Under a drone's nose a small plate hangs on four rubber dampers and carries a camera gimbal. Design the box that covers its underside, houses the controller and stops the yaw movement. Zero is the plate's underside on the yaw axis; y points to the rear.

- Plate: 44 × 37 mm, 1 mm thick, centred at y = 6. Tapping screws, 2.2 × 6.5 mm, come through it at x = ±18, y = 6.
- Damper lips, 6.1 mm across and 1.2 mm thick, show at x = ±17.5, y = −2.5 and 15.5.
- Yaw motor: 20 mm across, turning, with its lower face 8 mm down.
- Yaw arm: 13 mm wide and 2.4 mm thick, under the motor, pointing to the rear when the camera looks ahead. It must stop at 95° each way. The motor gives 0.02 N m.
- Controller: potted, 26 × 10 × 4 mm, at y = 17.

Rain gets in. Everything on the dampers should be light. 100 a year.

Lightness and many small features call for sintered nylon. At 100 a year a mould wouldn't pay.

The box has the plate's outline and is 7.5 mm deep, so the yaw arm turns 0.5 mm below it. The hollow is 28 mm wide and leaves a floor of 1.2 mm, on which the controller is bonded. The sides stay 8 mm thick, for 1.7 mm pilot holes and for four pockets, 1.6 mm deep, that clear the dampers' lips.

A round opening of 21 mm leaves 0.5 mm about the motor. It is also the drain: water that gets in runs out there, and the controller is potted.

Two pegs, 3 × 3 mm, stand 2.9 mm down from the floor and cover the arm's full thickness. They are set 15 mm along the arm's direction at 95° each way, where the arm's flank meets them. The motor's 0.02 N m presses there with only 1.3 N. A shallow panel, 6 × 4 mm, is sunk into the front.

CAD program (CadQuery, mm):

```python
"""Gimbal box. Rain that gets in drains round the yaw motor.

Here y is measured from the drone's centre, so the yaw axis lies at y = -96; z = 0 is the plate's underside.
"""

import math
import cadquery as cq

PILOT = 1.7  # for tapping screws 2.2
YAW_Y = -96
DAMPERS = [(x, y) for x in (-17.5, 17.5) for y in (-98.5, -80.5)]
DAMPER_LIP = (6.1, 1.2)
GIMBAL_BOX = (44, 37, 7.5)
GIMBAL_BOX_Y = -90
GIMBAL_BOX_FLOOR = 1.2
GIMBAL_SCREW_X = 18
GIMBAL_COVER_X, GIMBAL_COVER = 8, (6, 4, 0.5)  # a sunk panel in its front
GM_D = 20
GM_H = 8
YOKE_T = 2.4
YAW_STOP = 95
YAW_ARM_W, YAW_PEG, YAW_PEG_AT, GM_PLAY = 13, 3, 15, 0.5
SIDES = (-1, 1)
GIMBAL_SCREWS = [(s * GIMBAL_SCREW_X, GIMBAL_BOX_Y) for s in SIDES]

w, l, h = GIMBAL_BOX
box = (
    cq.Workplane("XY", origin=(0, GIMBAL_BOX_Y, 0))
    .rect(w, l)
    .extrude(-h)
    .edges("|Z")
    .fillet(4)
    .faces("<Z")
    .edges()
    .chamfer(0.8)
)
cavity = (
    cq.Workplane("XY", origin=(0, GIMBAL_BOX_Y, 0))
    .rect(w - 16, l - 3)
    .extrude(GIMBAL_BOX_FLOOR - h)
    .edges("|Z")
    .fillet(2.5)
)
cover = (
    cq.Workplane("XZ", origin=(GIMBAL_COVER_X, GIMBAL_BOX_Y - l / 2, -h / 2))
    .rect(*GIMBAL_COVER[:2])
    .extrude(-GIMBAL_COVER[2])
    .edges("|Y")
    .fillet(1)
)
box = (
    box.cut(cavity)
    .cut(cover)
    .copyWorkplane(cq.Workplane("XY"))
    .pushPoints([(0, YAW_Y)])
    .circle(GM_D / 2 + GM_PLAY)
    .cutBlind(-h)
    .pushPoints([(x - math.copysign(1, x), y) for x, y in DAMPERS])  # room for the dampers' lips
    .rect(DAMPER_LIP[0] + 2.6, DAMPER_LIP[0] + 0.6)
    .cutBlind(-(DAMPER_LIP[1] + 0.4))
    .pushPoints(GIMBAL_SCREWS)
    .circle(PILOT / 2)
    .cutBlind(GIMBAL_BOX_FLOOR - h)
)
for s in SIDES:  # pegs that stop the yaw arm
    peg = (
        cq.Workplane("XY", origin=(-s * (YAW_ARM_W + YAW_PEG) / 2, YAW_PEG_AT, -h))
        .rect(YAW_PEG, YAW_PEG)
        .extrude(-(GM_H - h + YOKE_T))
        .rotate((0, 0, 0), (0, 0, 1), s * YAW_STOP)
        .translate((0, YAW_Y, 0))
    )
    box = box.union(peg)

result = box
```
